- Closes the bore of a DN40 vacuum butterfly valve; 1,000 are needed a year.
- Datum: centre of the face that lies on the stem, z upward. The stem's axis runs along x at z +3.
- Held by two M3 screws from the stem side at x ±10; each enters 3.5 mm and is drilled through, to vent a blind hole.
- Carries a 31.34 × 3.53 O-ring, which needs 20% squeeze when stretched 3%.
- Seat: cone of 20° half angle, 37.5 mm diameter at z −3.8, wider toward the stem. It is tangent to a sphere of 19.95 mm radius centred on the stem's axis, and all steel must swing inside that sphere.
- Before tightening, the disc can shift 0.15 mm along x.
- It enters through a 41.2 mm bore.
- Pressure gives 133 N either way. The ring must stay in place while the disc swings.
- High vacuum, up to 120 °C; no trapped gas.
- Thickness blocks the open flow.

Holding the ring while the disc swings is the hard part, so the groove gets a sloping floor and a deep lower lip. The floor runs parallel to the seat, from 33.7 mm diameter down to a 31.7 mm root, 2.79 mm from the cone. Stretched cord of about 3.48 mm is then squeezed 20%. The 36 mm lower lip makes the ring stretch 15% before it can escape.

That lip's outer corner swings at √(18² + 8.1²) = 19.74 mm, inside the sphere's 19.95 mm radius by 0.21 mm. The 0.15 mm shift still leaves clearance. The upper rim is 38.5 mm across and passes the 41.2 mm mouth.

The disc is 7 mm thick: 5.9 mm for the blind screw holes and 1.1 mm of sealed floor. Two 1 mm holes from the far face vent the groove's root.

It is 304 bar, with the rim and groove turned in one chucking so that they run true to each other.

CAD program (build123d, mm):

```python
"""Disc. The face that lies on the stem is z = 0."""

from math import radians, tan
from build123d import *

DRILL_POINT = 140
SEAT_ANGLE = 20
DISC_D, DISC_NOSE_D, DISC_T = 38.5, 34, 7
DISC_GROOVE_D, DISC_GROOVE_W, DISC_ROOT_W = 33.7, 4, 1.2  # floor at the upper wall, width, level root
DISC_ROOT_D = DISC_GROOVE_D - 2 * (DISC_GROOVE_W - DISC_ROOT_W) * tan(radians(SEAT_ANGLE))
DISC_LIP_D, DISC_LAND, LIP_ROUND = 36, 0.2, 0.1  # the lower lip reaches past the ring's centre
UPPER_LIP = -0.9
LOWER_LIP = UPPER_LIP - DISC_GROOVE_W
DISC_VENT_D, DISC_VENT_DEPTH = 1, 2.4  # two holes into the root, so that no gas is trapped under the ring
SCREW_D = 3
SCREW_X = -10, 10
SCREW_CORE, SCREW_TAPPED, SCREW_DRILLED = 2.5, 5.1, 5.9  # every M3 enters 3.5, short of the tap's lead
DOWN = Align.CENTER, Align.CENTER, Align.MAX


def point_length(d):
    return d / 2 / tan(radians(DRILL_POINT / 2))


def blind_hole(d, depth, thread_d=0, thread_depth=0):
    """The room of a drilled hole down from z = 0, with its point, and its thread if it has one."""
    with BuildPart() as hole:
        with BuildSketch(Plane.XZ):
            Polygon((0, 0), (0, -depth - point_length(d)), (d / 2, -depth), (d / 2, 0), align=None)
        revolve()
        if thread_d:
            Cylinder(thread_d / 2, thread_depth, align=DOWN)
    return hole.part


def screw_hole():
    """The room of a flat-bottomed M3 hole down from z = 0."""
    with BuildPart() as hole:
        Cylinder(SCREW_CORE / 2, SCREW_DRILLED, align=DOWN)
        Cylinder(SCREW_D / 2, SCREW_TAPPED, align=DOWN)
    return hole.part


def corners(sketch, *diameters):
    """The corners of a half section that lie on these diameters."""
    return sketch.vertices().filter_by(lambda v: any(abs(2 * v.X - d) < 0.001 for d in diameters))


with BuildPart() as disc:
    with BuildSketch(Plane.XZ) as section:
        Polygon((0, -DISC_T), (DISC_NOSE_D / 2, -DISC_T), (DISC_LIP_D / 2, LOWER_LIP - DISC_LAND),
                (DISC_LIP_D / 2, LOWER_LIP), (DISC_ROOT_D / 2, LOWER_LIP), (DISC_ROOT_D / 2, LOWER_LIP + DISC_ROOT_W),
                (DISC_GROOVE_D / 2, UPPER_LIP), (DISC_D / 2, UPPER_LIP), (DISC_D / 2, 0), (0, 0), align=None)
        fillet(corners(section, DISC_D, DISC_LIP_D).sort_by(Axis.Y)[1:], LIP_ROUND)
    revolve()
    with Locations([(x, 0) for x in SCREW_X]):
        add(screw_hole(), mode=Mode.SUBTRACT)
    with Locations([Location((0, side * DISC_ROOT_D / 2, -DISC_T), (180, 0, 0)) for side in (-1, 1)]):
        add(blind_hole(DISC_VENT_D, DISC_VENT_DEPTH), mode=Mode.SUBTRACT)

result = disc.part
```
